Design a rail wheel for a low cart. Load is 85 kN in travel and 104 kN for an instant against an end stop, speed up to 23 m/min, and a driven wheel may have to pass 3,460 N m.

The rails are 38 kg/m, 1,435 mm apart inside, with about 50 mm of head in contact. The wheel's middle plane runs 745 mm from the track's centre, and its axle 250 mm above the rail. The flangeway is 45 mm wide and 30 mm deep.

The axle's ground seat is 110.09 mm in diameter with a key 28 × 16 × 100 mm, sunk 10 mm. A shoulder and a spacer, both 125 mm in diameter, hold the hub between faces 120 mm apart. The opening round the wheel is 150 mm wide and clears a radius of 290 mm. Scale and dust lie on the rails. 160 a year, one design for driven and idle wheels.

The axle height fixes a 500 mm tread. On 50 mm of rail head, 104 kN gives a contact pressure of 0.418 √(104,000 × 206,000/(50 × 250)) ≈ 547 MPa. With scale on the rails, that calls for a hardened tread, so the wheel is 42CrMo4, quenched and tempered.

Casting gives the hollow form without turning it from a solid disc. A 36 mm web joins a 180 mm hub to a rim 40 mm thick. The hollows have draft and 15 mm root fillets, so the pattern draws and the corners feed. Six tapered holes pierce the web.

A single inner flange, 20 mm high and 25 mm thick at its root, leaves 7.5 mm to the rail and 10 mm to the flangeway's floor.

The hub is 120 mm wide, to fill the space between shoulder and spacer. Its 110 mm bore is ground for 0.09 mm of interference. The keyway is broached right through. Should the key take all the torque, it bears 3,460/0.055/(72 × 6) = 146 MPa.

The model, in build123d:

```python
"""Wheel. The flange is at -z, toward the middle of the track."""

import math
from build123d import *

RAIL_Z = 20  # height of the wheel flanges
WHEEL_D, WHEEL_W = 500, 120
WHEEL_FLANGE_H, WHEEL_FLANGE_T, WHEEL_FLANGE_TIP = RAIL_Z, 25, 21  # single inner flange
WHEEL_ROOT_R, WHEEL_EDGE = 5, 2  # flange radii and edge chamfer
WHEEL_HUB_D, WHEEL_RIM_D, WHEEL_WEB_T = 180, 420, 36  # hub, inside of the rim, web
WHEEL_DRAFT, WHEEL_FILLET = 5, 15  # run of the cast walls over their height, and their root
WHEEL_HOLES, WHEEL_HOLE_D, WHEEL_HOLE_PCD = 6, 50, 300
WHEEL_BORE = 110
WHEEL_KEY = (28, 16, 100, 10, 6.4)  # DIN 6885 A: width, height, length, depth in shaft and hub


def polar(r, angle):
    return r * math.cos(math.radians(angle)), r * math.sin(math.radians(angle))


def bolt_circle(d, count, start=0):
    return [polar(d / 2, start + k * 360 / count) for k in range(count)]


def outline(*corners):
    """A sketch through corners (x, y), or (x, y, radius) where one is rounded."""
    points = [c[:2] for c in corners]
    if sum(a[0] * b[1] - a[1] * b[0] for a, b in zip(points, points[1:] + points[:1])) < 0:
        points.reverse()
    with BuildSketch() as sketch:
        Polygon(*points, align=None)
        for x, y, radius in (c for c in corners if len(c) == 3 and c[2]):
            fillet(sketch.vertices().sort_by_distance((x, y, 0))[0], radius)
    return sketch.sketch


def oblong(x0, x1, y0, y1, radius=0):
    return outline((x0, y0, radius), (x1, y0, radius), (x1, y1, radius), (x0, y1, radius))


def half_section(*corners):
    """The section (r, z) of a round piece, to be revolved about Z."""
    return Plane.XZ * outline(*corners)


WHEEL_WEB_HOLES = bolt_circle(WHEEL_HOLE_PCD, WHEEL_HOLES)


def hub_keyway(bore, key):
    return oblong(0, bore / 2 + key[4], -key[0] / 2, key[0] / 2)


def wheel_recess(side, past=0):
    """Section of the cast hollow on one side of the web; past carries it on through the machining stock."""
    face, web = WHEEL_W / 2, WHEEL_WEB_T / 2
    hub, rim, spread = WHEEL_HUB_D / 2, WHEEL_RIM_D / 2, past * WHEEL_DRAFT / (face - web)
    return half_section((hub - spread, side * (face + past)), (hub + WHEEL_DRAFT, side * web, WHEEL_FILLET),
                        (rim - WHEEL_DRAFT, side * web, WHEEL_FILLET), (rim + spread, side * (face + past)))


def wheel_web_holes():
    return [Solid.make_cone(WHEEL_HOLE_D / 2, WHEEL_HOLE_D / 2 + 2, WHEEL_WEB_T, Plane((x, y, -WHEEL_WEB_T / 2)))
            for x, y in WHEEL_WEB_HOLES]


bore, tread, tip, face, e = WHEEL_BORE / 2, WHEEL_D / 2, WHEEL_D / 2 + WHEEL_FLANGE_H, WHEEL_W / 2, WHEEL_EDGE
with BuildPart() as wheel:
    revolve(half_section((bore + e, -face), (tip - e, -face), (tip, e - face), (tip, WHEEL_FLANGE_TIP - face, WHEEL_ROOT_R),
                         (tread, WHEEL_FLANGE_T - face, WHEEL_ROOT_R), (tread, face - e), (tread - e, face),
                         (bore + e, face), (bore, face - e), (bore, e - face)), Axis.Z)
    for side in (-1, 1):
        revolve(wheel_recess(side), Axis.Z, mode=Mode.SUBTRACT)
    add(wheel_web_holes(), mode=Mode.SUBTRACT)
    extrude(hub_keyway(WHEEL_BORE, WHEEL_KEY), face, both=True, mode=Mode.SUBTRACT)

result = wheel.part
```
